Staff slide this wall into a food robot's tub to part two orders, and pull it out forward by hand to carry one wide item. From the tub's mouth, the back wall is 451.2 mm in and the shut doors leave 5 mm free in front, and the ceiling stands 289.8 mm above the floor at the mouth and 281.1 mm at the back; guides on floor and ceiling have slots 3.6 mm wide and 6.8 mm deep, with bottoms 1.2 mm off the tub, and a grip 268 mm long with a 3.1 mm slot is glued over the front edge. A 12.5 kg order leans on it with about 35 N in a turn, it is wiped wet every day, and 3,000 are needed a year.

A flat piece of 3 mm ABS sheet is enough, cut to outline without a mould. It resists water and cleaner, and has 0.3 mm of play on each side in the guides.

The lower edge is level. The upper one slopes with the ceiling, so the wall is 286.6 mm high in front and 277.9 mm behind. That leaves 0.8 mm free above it and 6 mm still held in the upper slot. It begins 1.5 mm ahead of the mouth and stops against the back wall.

Under 35 N spread over an order 350 mm deep, a 280 mm span bows by about 5.5 mm. The edges draw in by only some 0.3 mm, so they stay in their slots.

The corners are rounded 8 mm, which helps them find the guides and leaves a straight front edge just longer than the grip.

CAD program (CadQuery, mm):

```python
"""Divider, drawn in its place in the lower of the robot's two tubs (liners).

The tub's mouth is at y = -239.5 and its floor at z = 303.3; the doors lie toward -Y. LINER_FRONT is only where the tub's draft is reckoned from.
"""

import cadquery as cq
from math import radians, tan

LINER_Z = 300
LINER_H = 296.5
LINER_WALL = 3.3
LINER_DRAFT = 0.55
LINER_FRONT = -245
LINER_BACK = 215
GUIDE = (430, 6, 8, 1.2)
DIVIDER_T = 3
DIVIDER_FRONT = -241


def liner_lean(y):
    return (y - LINER_FRONT) * tan(radians(LINER_DRAFT))


def ceiling(y):
    """The inside of the lower liner's top. The floor lies level, so the top takes the draft of both."""
    return LINER_Z + LINER_H - LINER_WALL - 2 * liner_lean(y)


back, low = LINER_BACK - LINER_WALL, LINER_Z + LINER_WALL + GUIDE[3]
high = [ceiling(y) - GUIDE[3] - 0.8 for y in (back, DIVIDER_FRONT)]

result = (
    cq.Workplane("YZ")
    .polyline([(DIVIDER_FRONT, low), (back, low), (back, high[0]), (DIVIDER_FRONT, high[1])])
    .close()
    .extrude(DIVIDER_T / 2, both=True)
    .edges("|X")
    .fillet(8)
)
```
